On the small hand-moved arms that steer a robot, some links end in a flat plate with a motor shaft through it. The plate is 28 mm wide with round ends whose centres are 31 mm apart; the shaft's bore, up to 10 mm wide, is at one centre, and a groove 5.5 mm wide and 3.5 mm deep leads a flat cable from near it toward the other. Hands move close by, so bore and cable must be covered without an edge that catches, and opened for service now and then. The shaft ends 1.7 mm below the plate's face. Nothing loads the cover but a fingertip; 200 are used a year.

Because shaft and cable both lie below the plate's face, the cover can be a plain flat piece. It has the plate's own outline, 28 mm wide with round ends 31 mm apart, so its edge runs flush and leaves no step at the side for a sleeve to catch on.

It is 1.5 mm thick. The widest gap it bridges is the 10 mm bore, so a fingertip can't push it in.

The piece has no screw holes. Small screws would fit, as the plate has 11 mm of flat on each side of the cable groove, but they would add threads to every plate for a cover that carries nothing. Double-sided tape on the flat rim holds it and peels off for service.

Black PA12 powder printing suits it: the caps fill gaps in a build with larger parts, need no tool and no paint.

CAD program (build123d, mm):

```python
"""Leader cap. Covers the plate's shaft and flat cable. The shaft's axis is the y axis; the plate's face lies at y = -35, and the cover reaches from there to y = -36.5."""

import math
from build123d import *

LEADER_TUBE = 28
LEADER_PLATE = 10
SWING_DROP = 31
HUB_FACE = 25
LEADER_CAP_T = 1.5


def obround(a, b, width, plane=Plane.XY):
    """The sketch of a bar with round ends about two centres."""
    with BuildSketch() as bar:
        with Locations(((a[0] + b[0]) / 2, (a[1] + b[1]) / 2)):
            SlotCenterToCenter(math.dist(a, b), width, rotation=math.degrees(math.atan2(b[1] - a[1], b[0] - a[0])))
    return plane * bar.sketch


def swing_outline(y):
    return obround((0, 0), (0, -SWING_DROP), LEADER_TUBE, Plane.XZ.offset(y))


with BuildPart() as cap:
    extrude(swing_outline(HUB_FACE + LEADER_PLATE), LEADER_CAP_T)

result = cap.part
```
